At each end of a mist collector's sump, the sponge joint under the filter bays needs something flat to press on. Take the end wall's inner face and its middle as datum. The space between the legs is 714 mm, with 5 mm inside radii in the two corners. The sponge reaches 35 from the wall. Two M8 bolts come up from below at 15 from the wall and 130 to each side, into threads in the bay above, and welding may leave these 1 mm out. Steel spacers 21 across surround the bolts and carry the weight above: about 0.4 kN each, if 1,150 kg is shared by thirty of them. The joint sees oil mist and 5 kPa of suction. Yearly need: 160.

The sponge must be backed without a break, right into the corners. The ledge is therefore a single strip, 714 mm long, with its two wall-side corners rounded to 5 mm to fit the folds of the end wall.

It is 40 mm wide, which carries it 5 mm past the sponge's inner edge and puts the whole of each 21 mm spacer on steel. The holes are 11 mm for M8 bolts, so each bolt can shift 1.5 mm to find its thread.

I laser cut it from 6 mm S235. It needs no fold, and it is welded in and painted with the sump.

The model, in OpenSCAD:

```openscad
// Sump ledge. Fills the end frame from leg to leg, so that the seal is backed in the corners.

$fn = 96;

SHEET = 3;
PLATE = 5;
DEPTH = 724;
SIDE = DEPTH / 2;
RIM_HOLE = 11;
RIM_INSET = 20;
RIM_YS = [-130, 130];  // the bolts along a bay's sides
SUMP_Y = SIDE - PLATE;
LEDGE_W = 40;
LEDGE_T = 2 * SHEET;

// Rounded at the two corners on the x = 0 side
module outline() {
    hull() {
        for (y = [-1, 1] * (SUMP_Y - PLATE))
            translate([PLATE, y]) circle(r = PLATE);
        translate([PLATE, -SUMP_Y]) square([LEDGE_W - PLATE, 2 * SUMP_Y]);
    }
}

module ledge() {
    translate([0, 0, -LEDGE_T])
        linear_extrude(height = LEDGE_T)
            difference() {
                outline();
                for (y = RIM_YS)
                    translate([RIM_INSET - PLATE, y]) circle(d = RIM_HOLE);
            }
}

ledge();
```
